This closes the eyepiece end of one binocular body against dust and splashes, and it is in plain view. 50,000 a year.

Measure in millimetres from the hinge axis, with height from the body's rear face. The body's edge there is three arcs: radius 17 about (29.4, 24.8), 17 about (47, 10) and 17.8 about (58.3, 28.2). They are joined in that order by shallow arcs of radius 600, 150 and 200. A fixed tube, 29 in diameter, stands up through the cover at (29.4, 24.8). Tapped M1.6 holes, 5 deep, wait at (72.0, 24.3) and (32.0, 7.4); the screws are 8 long, with heads 3.2 across and 1.3 high.

Moving eyepiece parts pass 10 above the face, so stay below that. It carries no load beyond handling.

A visible, lightly loaded lid in this number is an ABS moulding with an even 1.5 mm wall. It follows the body's outline 0.4 mm inside the edge, so a small mismatch does not overhang, and its sides lean inward for draft.

The top is a shallow dome of 290 mm radius that stays about 9 mm high at most, under the 10 mm limit. Round the tube it drops into a recess 45 mm across with its floor at 5.2 mm. The tube hole is 29.4 mm, which clears the tube by 0.2 mm all round and does not grip it. Left open, that gap and a dry joint under the rim would let in fine dust and water. So the cover is bedded on a 1 mm bead of black neutral-cure silicone under the rim and both pillars, and another is pressed into the gap round the tube. What squeezes out is wiped off. The silicone cures before the objective closes the front of the body, so that its vapour does not settle on the glass. To come off again, the cover must be cut free.

Two hollow pillars take the screws. Their seats are at 4.8 and 3.8 mm, which leaves 3.2 and 4.2 mm of screw in the metal and sinks both heads below the surface.

The pillar at (32.0, 7.4) measures 4.2 mm from its screw hole to the cover's outer face. Solid, behind a wall of 1.5 mm, it would leave a sink mark in plain view. So it has a pocket from below between hole and face, 1.2 mm wide, 4.2 mm long and 3.5 mm deep, which leaves 1.5 mm on either side, 1.7 mm above, and 0.8 mm from its top corner to the sinking for the screw's head. The pillar is 5.8 mm wide, so a rib of 0.8 mm stays at each end of the pocket, and draft thickens it to 0.9 mm at the top, about 60% of the wall and thin enough not to show. The other pillar measures only 2.3 mm from hole to face, too little for a pocket, and may show faintly.

The part in CadQuery (millimetres):

```python
"""Left rear cover."""

from math import sqrt
import cadquery as cq

PORRO_AT, PORRO_TURN, PORRO_STEP = (47, 10), 50, 23
PORRO = cq.Location((*PORRO_AT, 0), (0, 0, PORRO_TURN))
EYE = cq.Vector(*(PORRO * cq.Location((0, PORRO_STEP, 0))).toTuple()[0])
LOBES_HIGH = [(0, PORRO_STEP, 17), (0, 0, 17), (21.2, 3, 17.8)]
BULGES = (600, 150, 200)
REAR_SCREWS = [(27, -10, -65), (-11.6, 9.8, 180)]  # u, v, and the way to the nearest wall
DOME_H, DOME_R, DOME_ROUND, RECESS_R, RECESS_Z, REAR_SEATS = 9.8, 290, 0.8, 22.5, 5.2, (4.8, 3.8)
COVER_WALL = 1.5
TUBE_D = 29  # silicone fills the gap round it
POCKET_W, POCKET_L, POCKET_H, POCKET_AT = 1.2, 4.2, 3.5, 3  # the last is its middle's distance from the screw


def turned(*corners):
    """A body of revolution from its (radius, height) corners."""
    return cq.Workplane("XZ").polyline(corners).close().revolve(360, (0, 0), (0, 1))


def outline(lobes, z, grow=0):
    """The housing's section: three lobes joined by shallow arcs."""
    circles, flanks = [(cq.Vector(u, v, z), r + grow) for u, v, r in lobes], []
    for (a, ra), (b, rb), bulge in zip(circles, circles[1:] + circles[:1], BULGES):
        big, span, way = bulge + grow, (b - a).Length, (b - a).normalized()
        along = ((big - ra) ** 2 - (big - rb) ** 2 + span**2) / (2 * span)
        centre = a + way * along + cq.Vector(-way.y, way.x, 0) * sqrt((big - ra) ** 2 - along**2)
        flanks.append([centre + (p - centre).normalized() * big for p in (a, (a + b) * 0.5, b)])
    edges = []
    for (centre, r), before, flank in zip(circles, flanks[-1:] + flanks, flanks):
        crown = centre + (flank[0] - before[2]).cross(cq.Vector(0, 0, 1)).normalized() * r
        edges += [cq.Edge.makeThreePointArc(before[2], crown, flank[0]), cq.Edge.makeThreePointArc(*flank)]
    return cq.Wire.assembleEdges(edges).moved(PORRO)


def boss(u, v, way, d):
    """A screw pillar that hangs from the cover's top and runs into the wall."""
    rib = cq.Workplane("XY").center(5, 0).slot2D(10 + d, d).extrude(12, taper=-1)
    return rib.val().moved(PORRO * cq.Location((u, v, 0), (0, 0, way)))


def rear_body(inset=0):
    """The domed cover with its recess round the eyepiece, or the room inside it."""
    r, floor = RECESS_R + inset, RECESS_Z - inset
    sections = [outline(LOBES_HIGH, z, -0.4 - inset - z / 40) for z in (0, DOME_H + 1)]
    dome = cq.Workplane("YZ", origin=(EYE.x, EYE.y, DOME_H - DOME_R)).sphere(DOME_R - inset)
    recess = turned((0, floor), (r - 0.6, floor), (r + 0.4, 12), (0, 12)).edges("<Z").fillet(0.5)
    return (
        cq.Workplane(obj=cq.Solid.makeLoft(sections, True))
        .intersect(dome)
        .faces("%SPHERE")
        .edges()
        .fillet(DOME_ROUND)
        .cut(recess.translate(EYE))
    )


room = rear_body(COVER_WALL)
for u, v, way in REAR_SCREWS:
    room = room.cut(boss(u, v, way, 5.8))

cover = rear_body().cut(room)
cover = cover.cut(cq.Solid.makeCone(TUBE_D / 2 + 0.25, TUBE_D / 2 + 0.15, DOME_H, pnt=EYE))
for (u, v, _), seat in zip(REAR_SCREWS, REAR_SEATS):
    screw = turned((0, 0), (0.9, 0), (0.95, seat), (1.75, seat), (1.85, DOME_H), (0, DOME_H))
    cover = cover.cut(screw.val().moved(PORRO * cq.Location((u, v, 0))))

# The second pillar is cored from below, between its screw hole and the outer face, against a sink mark.
u, v, way = REAR_SCREWS[1]
pocket = cq.Workplane("XY").center(POCKET_AT, 0).rect(POCKET_W, POCKET_L).extrude(POCKET_H, taper=1)
cover = cover.cut(pocket.val().moved(PORRO * cq.Location((u, v, 0), (0, 0, way))))

result = cover
```
